- Rear half of a toy robot's left shoulder shell.
- Datum: where the shoulder's axis leaves the torso. x is outward along that axis, y back, z up.
- Front half: meets at y = 0. Its 4.6 mm screw bosses at (10, 8.6) and (18.1, -3.7), as x, z, stand 1 mm past the seam.
- Torso: a 13.3 mm bore round the axis, inner face at x = -5. A stop lies straight below the axis, 8.9 to 12 mm from it; this half meets it with the arm 115° forward.
- Drive shaft: a 6.4 mm square on its corner, with an 11 mm head whose underside is at x = 2.9.
- Clutch spring: presses outward at x = -8.4 with up to 26 N.
- Upper arm: its axis passes (31, -19) and leans 40° inward. Along it, radius 10.9 to 11.5 mm from 12 to 20 mm, then a 17.6 mm spigot to 28 mm. At 20 mm, a 7.7 mm hole along y goes through its rear wall.
- Cap on top: 29 × 35 mm, centred near (16, 14), tilted 14°. At the foot of its inner and outer ends, a tab 6 mm wide and 1.4 mm thick stands out 1.4 mm.
- 100,000 a year.

Shaft, upper arm and cap all have to be held, and none can be pushed in from outside. So the shoulder is a shell split through its axes, and closing it traps all three. It is injection-moulded ABS with walls of 1.6 mm.

Half of a 13 mm journal grows from the inner face and runs in the torso's bore with 0.3 mm of play. A collar behind the torso's wall keeps the arm from pulling out. From it, a lug reaches out to a radius of 11.6 mm. Its rear face stands 25° above level, so it meets the stop below after 115°.

The shaft's square lies on its corner. Each half then moulds a V that releases freely, where a flat-sided slot would drag.

The upper arm sits in two seats along its axis, and the lower screw's column crosses it, so it can neither slide nor turn. The screws' heads lie in wells in this half, out of sight from the front.

The model, in FreeCAD:

```python
"""Left shoulder back."""

import math
import FreeCAD as App
import Part
from FreeCAD import Vector


class View:
    """Axes to draw in: u and v on the paper, w out of it, which is the way a mould opens."""

    def __init__(self, u, v, w, origin=(0, 0, 0)):
        self.u, self.v, self.w, self.origin = Vector(u), Vector(v), Vector(w), Vector(origin)

    def __call__(self, u, v, w):
        return self.origin + self.u * u + self.v * v + self.w * w


BACK = View((1, 0, 0), (0, 0, 1), (0, 1, 0))
OUTER = View((0, 1, 0), (0, 0, 1), (1, 0, 0))
CENTRE = (0, 0)


def sin(degrees):
    return math.sin(math.radians(degrees))


def cos(degrees):
    return math.cos(math.radians(degrees))


def tan(degrees):
    return math.tan(math.radians(degrees))


def polar(r, degrees, centre=CENTRE):
    return centre[0] + r * cos(degrees), centre[1] + r * sin(degrees)


def leaning(degrees, origin=(0, 0, 0)):
    """A view along an axis in the XZ plane that leans from +z toward +x."""
    return View((cos(degrees), 0, -sin(degrees)), (0, 1, 0), (sin(degrees), 0, cos(degrees)), origin)


def rect(u0, u1, v0, v1):
    return [(u0, v0), (u1, v0), (u1, v1), (u0, v1)]


SHOULDER_X = 44
WALL, THIN, RIB = 1.6, 1.4, 1.2
DRAFT, RIB_DRAFT, SHUT_OFF = 1.5, 0.6, 3  # of walls, of ribs, and where steel shuts on steel
ROOT_FILLET = 0.5  # inside corners at the roots of ribs and bosses
GAP = 0.15  # round a trapped piece
VESTIGE = 0.5  # more room where a gate leaves its mark
PAST = 0.6  # a form runs on this far beyond its parting
CLEAR = 2.5
WELL, SPIGOT, SEAT = 4.9, 1, 2.5  # a boss enters the foot of the well opposite; the head lies SEAT above the seam
JOURNAL_D, JOURNAL_X = 13, 39  # the shoulder's outer bearing, in the side wall; all journals are greased
ARM_RANGE, LUG_R, LUG_X = (-115, 55), 11.6, 35.6  # an arm turns by hand until a lug on its journal meets a rib
SHOULDER = [
    (0.4, -17.5, 24, 17, 2.6),
    (1.2, -19.8, 25.5, 18.3, 2.6),
    (3, -21, 26.1, 19, 2.7),
    (9, -21.4, 24.7, 18.8, 2.8),
    (22, -19, 20, 17.8, 3.2),
    (31, -10, 15.2, 16, 3.4),
    (35, -2, 11.8, 13.3, 3.2),
    (36.2, 2, 10, 10.5, 3),
]
SHOULDER_TILT, ARMPIT, ARMPIT_T = 4, leaning(126.5, (24, 0, -4.8)), 2.8
SHOULDER_WALL = 2.5  # inside of the wall that carries the journal
CAP_TILT, CAP_AT = 14, (17, 0, 13.4)
CAP = (-16, 13.2)  # the cap's two ends
CAP_TAB = 1.4
ELBOW, ELBOW_LEAN = (31, 0, -19), 40
ARM_PIN = 20
UPPER_ARM = [(10.9, 12), (11.5, 20), (8.9, 20.4), (8.8, 28)]  # radius, and height over the elbow
SHOULDER_SCREWS = [(10, 8.6), polar(ARM_PIN, 90 + ELBOW_LEAN, (ELBOW[0], ELBOW[2]))]
SQUARE = 6.4
SHAFT_HEAD = SHOULDER_X + 2.9
JOURNAL_END = LUG_X
SHAFT_HEAD_D = 11


def strip(a, b, width):
    """The outline of a bar from a to b."""
    du, dv = ((q - p) * width / 2 / math.dist(a, b) for p, q in zip(a, b))
    return [(a[0] + dv, a[1] - du), (b[0] + dv, b[1] - du), (b[0] - dv, b[1] + du), (a[0] - dv, a[1] + du)]


def grown(points, by):
    """An outline moved outward."""
    if not by:
        return points
    n, out = len(points), []
    turn = math.copysign(1, sum(p[0] * q[1] - p[1] * q[0] for p, q in zip(points, [*points[1:], points[0]])))
    for i, p in enumerate(points):
        before, after = points[i - 1], points[(i + 1) % n]
        a = Vector(p[0] - before[0], p[1] - before[1], 0).normalize()
        b = Vector(after[0] - p[0], after[1] - p[1], 0).normalize()
        k = turn * by / (1 + a.dot(b))
        out.append((p[0] + (a.y + b.y) * k, p[1] - (a.x + b.x) * k))
    return out


def loop(spots):
    """A closed wire of lines."""
    return Part.Wire([Part.makeLine(p, q) for p, q in zip(spots, [*spots[1:], spots[0]])])


def ring(view, points, w, grow=0):
    """An outline at height w."""
    return loop([view(u, v, w) for u, v in grown(points, grow)])


def prism(view, points, w0, w1, draft=0.0, grow=0):
    """An outline extruded from w0 to w1, growing by its draft on the way."""
    if not draft:
        return Part.Face(ring(view, points, w0, grow)).extrude(view.w * (w1 - w0))
    return Part.makeLoft([ring(view, points, w0, grow), ring(view, points, w1, grow + abs(w1 - w0) * tan(draft))], True, True)


def rib(view, a, b, w0, w1=45, thick=RIB):
    return prism(view, strip(a, b, thick), w0, w1, RIB_DRAFT)


def turned(view, at, profile):
    """A profile of (radius, height) revolved about w."""
    spots = [view(*polar(r, 37, at), h) for r, h in profile]
    return Part.Face(loop(spots)).revolve(view(*at, 0), view.w, 360)


def post(view, at, d, w0, w1, draft=0.0):
    """A pin of diameter d at w0, growing by its draft toward w1."""
    return turned(view, at, [(0, w0), (d / 2, w0), (d / 2 + abs(w1 - w0) * tan(draft), w1), (0, w1)])


def below(view, w=0, reach=150):
    """All that lies behind the parting."""
    return prism(view, rect(-reach, reach, -reach, reach), w - reach, w)


def evened(rows, count):
    """Rows at even steps, on curves that pass through the given ones and never overshoot them."""
    steps = [math.hypot(b[0] - a[0], max(abs(q - p) for p, q in zip(a[1:4], b[1:4]))) for a, b in zip(rows, rows[1:])]
    rates = [[(q - p) / h for p, q in zip(a, b)] for a, b, h in zip(rows, rows[1:], steps)]
    slopes = [rates[0], *([2 * p * q / (p + q) if p * q > 0 else 0 for p, q in zip(a, b)] for a, b in zip(rates, rates[1:])), rates[-1]]
    run, out = [0], []
    for h in steps:
        run.append(run[-1] + h)
    for i in range(count):
        s = i * run[-1] / (count - 1)
        k = min(sum(x <= s for x in run), len(steps)) - 1
        t, h = (s - run[k]) / steps[k], steps[k]
        out.append(tuple(
            (1 + 2 * t) * (1 - t) ** 2 * a + t * (1 - t) ** 2 * h * p + t * t * (3 - 2 * t) * b + t * t * (t - 1) * h * q
            for a, b, p, q in zip(rows[k], rows[k + 1], slopes[k], slopes[k + 1])
        ))
    return out


def inset(rows, wall):
    """The rows of the body that lies one wall inside (or, if negative, outside) the given one."""
    fine, out = evened(rows, 800), []
    v0, v1, inward = rows[0][0], rows[-1][0], min if wall > 0 else max
    for row in [*fine[:-10:10], fine[-1]]:
        v = v0 + wall + (row[0] - v0) * (1 - 2 * wall / (v1 - v0))
        near = [(r, math.copysign(math.sqrt(max(wall ** 2 - (r[0] - v) ** 2, 0)), wall)) for r in fine if abs(r[0] - v) <= abs(wall) + 1e-6]
        out.append((v, -inward(-r[1] - d for r, d in near), inward(r[2] - d for r, d in near), max(inward(r[3] - d for r, d in near), 0.3), row[4]))
    return out


def quarter(half, high, n, lean):
    """Control points (from the middle, up) of one side of a section. n: 2 is an ellipse, 4 nearly square."""
    k = (2 ** (-1 / n) - 0.5) / 0.375
    side = half - min(lean * (high + PAST) * k, 0.2 * half)
    return [(half, -PAST), (side, k * (high + PAST) - PAST), (k * side, high), (0, high)]


def bezier(points):
    curve = Part.BezierCurve()
    curve.setPoles(points)
    return curve.toShape()


def hull(view, rows, wall=0.0, count=22):
    """Half a sculpted body, through rows (v, u0, u1, height, n), with draft all round; with wall, the room inside it."""
    rows, sections = evened(inset(rows, wall) if wall else rows, count), []
    for i, (v, u0, u1, high, n) in enumerate(rows):
        a, b = rows[max(i - 1, 0)], rows[min(i + 1, count - 1)]
        steep = min(math.hypot(1, max(abs(b[1] - a[1]), abs(b[2] - a[2])) / (b[0] - a[0])), 3)
        tilt = tan(DRAFT) * (1 - 2 * (v - rows[0][0]) / (rows[-1][0] - rows[0][0]))
        side = quarter((u1 - u0) / 2, high, n, tan(DRAFT) * steep)
        left, right = ([view((u0 + u1) / 2 + way * u, v + tilt * w, w) for u, w in side] for way in (-1, 1))
        sections.append(Part.Wire([bezier(left), bezier(right[::-1]), Part.makeLine(right[0], left[0])]))
    return Part.makeLoft(sections, True, False, False, 8)


def rounded(core, view, r):
    """The solids of a core with their corners beyond the parting rounded; they are the moulding's inside corners."""
    out = []
    for cell in core.Solids:
        corners = []
        for edge in cell.Edges:
            faces = cell.ancestorsOfType(edge, Part.Face)
            if len(faces) < 2:
                continue
            middle = edge.valueAt(edge.getParameterByLength(edge.Length / 2))
            if middle.dot(view.w) <= 0:
                continue
            a, b = (face.normalAt(*face.Surface.parameter(middle)) for face in faces[:2])
            if math.degrees(a.getAngle(b)) > 30 and not cell.isInside(middle + (a - b) * 0.05, 1e-6, True):
                corners.append(edge)
        out.append(cell.makeFillet(r, corners))
    return out


def wells(view, spots, seat=SEAT):
    """Sunk seats for the screws' heads."""
    return [post(view, p, WELL, seat, 45, RIB_DRAFT) for p in spots]


def well_walls(view, spots, foot=0):
    return [post(view, p, WELL + 2 * RIB, foot, 45, RIB_DRAFT) for p in spots]


def well_holes(view, spots):
    """The socket for the boss opposite, and the screw's hole."""
    profile = [
        (0, -1),
        (WELL / 2 + 0.3, -1),
        (WELL / 2 + 0.3, 0),
        (WELL / 2 - 0.05, 0.35),
        (WELL / 2 - 0.05, SPIGOT),
        (CLEAR / 2, SPIGOT),
        (CLEAR / 2, SEAT + 0.5),
        (0, SEAT + 0.5),
    ]
    return [turned(view, p, profile) for p in spots]


def square(side):
    """A square on its corner, so that it has draft in both halves of a shell."""
    return [polar(side / math.sqrt(2), 90 * k) for k in range(4)]


def make_left_shoulder_back():
    view = BACK
    lean = View((-sin(SHOULDER_TILT), 0, cos(SHOULDER_TILT)), (cos(SHOULDER_TILT), 0, sin(SHOULDER_TILT)), view.w)
    cap, arm = leaning(CAP_TILT, CAP_AT), leaning(-ELBOW_LEAN, ELBOW)
    cap_side, arm_side, pit_side = (View(a.u, a.w, view.w, a.origin) for a in (cap, arm, ARMPIT))

    def armpit(depth):
        return prism(pit_side, rect(-50, 50, -depth, 40), -3, 30, DRAFT)

    end, collar, r = JOURNAL_END - SHOULDER_X, JOURNAL_X - SHOULDER_X - GAP, JOURNAL_D / 2
    (r0, h0), (r1, h1), _, (spigot, top) = UPPER_ARM

    form = hull(lean, SHOULDER).cut(armpit(0))
    beads = hull(lean, SHOULDER, -0.6).cut(armpit(0.5))  # along the inner face and round the armpit
    form = form.fuse([
        beads.common(prism(lean, rect(-30, 30, 1.3, 4.7), -PAST / 2, 25, -SHUT_OFF)),
        beads.common(prism(pit_side, rect(-30, 30, -3, 1), -PAST / 3, 25, -DRAFT)),
    ])
    form = form.fuse(turned(OUTER, CENTRE, [
        (0, end - 0.19),
        (r + 1.6, end + 0.14),
        (r + 2, end + 0.5),
        (r + 2, collar - 0.1),
        (r, collar),
        (r, -0.45),
        (r + 2.2, -0.35),
        (r + 3.4, 1.7),
        (0, 1.7),
    ]))
    lug = [CENTRE, polar(20, 180 - ARM_RANGE[1]), polar(20, 90), polar(20, -90 - ARM_RANGE[0])]
    stop = turned(OUTER, CENTRE, [
        (r + 0.5, end + 0.2),
        (LUG_R, end + 0.4),
        (LUG_R, collar - 1),
        (r + 1.8, collar - 0.15),
        (r + 0.5, collar - 0.15),
    ])
    form = form.fuse(stop.common(prism(OUTER, lug, end - 1, 0)))
    form = form.cut(wells(view, SHOULDER_SCREWS))

    upper_boss = well_walls(view, SHOULDER_SCREWS[:1], -SPIGOT)
    # the second seat, tied to the walls at both ends
    seat = [
        rib(arm_side, (-16, top - 1.5), (13.3, top - 1.5), -1, thick=2),
        rib(arm_side, (12.7, top - 1.5), (12.7, h1 - 1), -1),
    ]
    wall = [
        prism(lean, rect(-30, 30, -5, SHOULDER_WALL), -1, 30, DRAFT),
        prism(view, rect(-2, SHAFT_HEAD - SHOULDER_X - 0.09, -8, 6.5), -1, 30, RIB_DRAFT),
    ]
    core = hull(lean, SHOULDER, WALL).cut([armpit(ARMPIT_T), *wall, *seat, *upper_boss])
    hollow = below(view).fuse(rounded(core, view, ROOT_FILLET))
    hollow = hollow.fuse(post(OUTER, CENTRE, SHAFT_HEAD_D + 0.8, SHAFT_HEAD - SHOULDER_X, SHAFT_HEAD - SHOULDER_X + 2))
    # the upper arm's two seats
    hollow = hollow.fuse(turned(arm, CENTRE, [
        (0, h0 - 8),
        (r0 - 0.2, h0 - 4),
        (r1 + 0.14, h1 + 0.5),
        (spigot + 0.15, h1 + 1),
        (spigot + 0.1, top),
        (0, top),
    ]))
    hollow = hollow.cut(prism(cap_side, rect(CAP[0] - 4, CAP[0], -1.6, 14), 0, 30, RIB_DRAFT))
    hollow = hollow.cut([*well_walls(view, SHOULDER_SCREWS[1:]), rib(cap_side, (CAP[1] + 0.8, -6), (CAP[1] + 0.8, 12), 0)])
    # steel that plugs the opening in the seam, with its ends leaning where they shut on the cavity
    plug = prism(OUTER, square(SQUARE + 0.15), 4, end - 1, -RIB_DRAFT)
    plug = plug.common(prism(view, rect(end - 0.8, 10, -10, 10), -1, 35, -SHUT_OFF))
    hollow = hollow.fuse([*well_holes(view, SHOULDER_SCREWS), plug])
    hollow = hollow.fuse([
        prism(cap_side, rect(CAP[0], CAP[1], 0, 20), -1, 25, -RIB_DRAFT, grow=GAP + 0.15),
        prism(cap_side, rect(CAP[0] - CAP_TAB, CAP[1] + CAP_TAB + VESTIGE, 0, THIN), -1, 3 + GAP, grow=GAP),
    ])
    return form.cut(hollow)


result = make_left_shoulder_back()
Part.show(result)
```
